A smooth dome forms the visible arm on the right side of a child's robot, 20,000 a year. It sits in an egg-shaped opening 79.3 mm high and about 55.3 mm wide, narrower toward the shoulder and centred 105 mm above the table, and its rim rests on a seat that follows the body 1 mm under the skin. Two 2.2 × 9.5 mm screws come from inside at heights of 88 and 118 mm, on the arm's centre line, through 1.8 mm floors whose outer faces lie 7.5 mm under the skin, at the bottom of round wells 4.9 mm wide; a gripping hand pushes on the dome with 100 N, and it may stand at most 8 mm proud.

Since the dome is seen and handled, no fastener may show. It is moulded in ABS from a polished cavity, with a wall that is 2 mm thick measured sideways and thins to about 1.4 mm, square to the surface, near the top.

The surface swells to 6.1 mm over the skin in the middle and falls to about 0.6 mm at the ends, so little edge stands out to catch a finger. The outline leaves 0.15 mm all round in the opening.

The rim is cut to the body's curve and bears on the seat all the way round. Over some 210 mm of edge, 2 mm wide, a grip of 100 N gives about 0.24 MPa, so the posts need not carry it.

Two 4.6 mm posts run down to the screws' floors. Past the 1.8 mm floor, each screw has 7.7 mm left in its post. The posts merge only into the inner half of the wall, and the pilot holes stop short of the visible skin. But at the root the posts' own walls are about 1.6 mm thick, over 80% of the dome's wall where some 60% is usual, so on a plain wall sink marks would betray both posts on the polished face. The wall's inner face therefore has a groove 0.6 mm deep and 1.5 mm wide round each root, and the pilot holes run 0.6 mm into the wall. The largest ball that fits in a root is then about 1.9 mm across instead of 2.3 mm, much like the wall round it. Grooves and holes leave 1.4 mm of wall measured sideways, or about 1.2 mm square to the surface at the upper post.

The part in CadQuery (millimetres):

```python
"""Right arm dome."""

import math
import cadquery as cq

DRAFT = 0.6  # degrees on ribs, bosses and wells
BODY_ROWS = [(3, 67, 67, 76), (30, 78, 74, 86), (60, 83, 76, 89), (90, 81, 74, 87), (120, 72, 67, 79), (150, 53, 54, 60), (175, 27, 35, 34)]
DOME = (105, 79, 55, 0.1)
ARM_PROUD, DOME_RISE = 0.6, 5.5
ARM_SEAT = 1
DOME_POSTS, DOME_SINK, DOME_WALL = (88, 118), 7.5, 2
DOME_GROOVE = (7.8, 0.6)  # round each post's root: outer diameter, and depth into the wall
SMALL = (2.2, 1.7, 2.4, 4.6)


def sin(degrees):
    return math.sin(math.radians(degrees))


def cos(degrees):
    return math.cos(math.radians(degrees))


def tan(degrees):
    return math.tan(math.radians(degrees))


def girth(z, inset=0):
    """Front depth, rear depth and half width of the body at a height, on one smooth curve through its rows."""
    def size(z, k):
        return sum(row[k] * math.prod((z - other[0]) / (row[0] - other[0]) for other in BODY_ROWS if other is not row) for row in BODY_ROWS)
    return [size(z, k) - inset * math.hypot(1, size(z + 0.5, k) - size(z - 0.5, k)) for k in (1, 2, 3)]


def flank(x, z):
    """The body's half width at a place along it."""
    front, rear, half = girth(z)
    return half * math.sqrt(1 - (x / (rear if x > 0 else front)) ** 2)


def loop(plane, point, count):
    """A smooth closed outline on a workplane, through point(angle) at even angles."""
    points = [point(360 * k / count) for k in range(count)]
    return plane.spline(points, periodic=True, parameters=list(range(count + 1)), makeWire=True)


def waist(z, inset=0):
    """The body's outline at height z."""
    front, rear, half = girth(z, inset)
    return loop(cq.Workplane("XY", origin=(0, 0, z)), lambda a: ((rear if cos(a) > 0 else front) * cos(a), half * sin(a)), 16)


def body(inset=0):
    low, high = BODY_ROWS[0][0], BODY_ROWS[-1][0]
    return cq.Workplane(obj=cq.Solid.makeLoft([waist(low + (high - low) * k / 8, inset).val() for k in range(9)]))


def pillar(diameter, length):
    """A drafted round: its tip on z = 0, its root below."""
    return cq.Workplane(obj=cq.Solid.makeCone(diameter / 2 + length * tan(DRAFT), diameter / 2, length, pnt=cq.Vector(0, 0, -length)))


def pilot(screw, depth):
    """The drafted hole of a tapping screw, from z = 0 down, with a lead-in."""
    r = screw[1] / 2 + 0.04
    return (
        cq.Workplane("XZ")
        .polyline([(0, 0), (r + 0.3, 0), (r, -0.3), (r - depth * tan(DRAFT), -depth), (0, -depth)])
        .close()
        .revolve(360, (0, 0, 0), (0, 1, 0))
    )


def post(screw, length):
    """A screw boss: its tip on z = 0, its root below. The pilot goes as deep as its core pin can."""
    return pillar(screw[3], length).cut(pilot(screw, min(length, 10.5 * screw[1])))


def egg(oval, grow=0.0):
    """The left dome's outline, drawn out sideways through the body's flank."""
    z, length, width, taper = oval
    return loop(
        cq.Workplane("XZ", origin=(0, -42, 0)),
        lambda a: ((width / 2 * (1 - taper * cos(a)) + grow) * sin(a), z + (length / 2 + grow) * cos(a)),
        16,
    ).extrude(108 - 42)


def dome_post_places():
    """The tips of the left dome's posts, z pointing into the body."""
    return [cq.Location(cq.Plane((0, DOME_SINK - flank(0, z), z), (-1, 0, 0), (0, 1, 0))) for z in DOME_POSTS]


def pod(inset):
    """The left dome's swell over the flank."""
    middle, length, width, taper = DOME
    sections = []
    for k in range(-4, 5):
        t = k / 3.8
        z = middle + t * length / 2
        points = [(x, inset - flank(x, z) - ARM_PROUD - DOME_RISE * (1 - t * t - (2 * x / width / (1 - taper * t)) ** 2)) for x in range(-30, 31, 10)]
        section = (
            cq.Workplane("XY", origin=(0, 0, z))
            .spline(points, parameters=list(range(7)))
            .lineTo(30, -30)
            .lineTo(-30, -30)
            .close()
        )
        sections.append(section.val())
    return cq.Workplane(obj=cq.Solid.makeLoft(sections))


def make_left_arm_dome():
    dome = (
        pod(0).intersect(egg(DOME))
        .cut(pod(DOME_WALL).intersect(egg(DOME, -DOME_WALL)))
        .cut(body(ARM_SEAT))
    )
    # Against sink marks: what the posts leave open of these recesses is a groove round each root and the end of its pilot hole
    recess = cq.Solid.makeCone(DOME_GROOVE[0] / 2, DOME_GROOVE[0] / 2 + 16 * tan(DRAFT), 16, pnt=cq.Vector(0, 0, -16))
    for place in dome_post_places():
        dome = dome.cut(cq.Workplane(obj=recess.moved(place)).intersect(pod(DOME_WALL - DOME_GROOVE[1])))
    boss = post(SMALL, 16).val()
    for place in dome_post_places():
        dome = dome.union(cq.Workplane(obj=boss.moved(place)).intersect(pod(DOME_WALL / 2)))
    return dome


result = make_left_arm_dome().mirror("XZ")
```
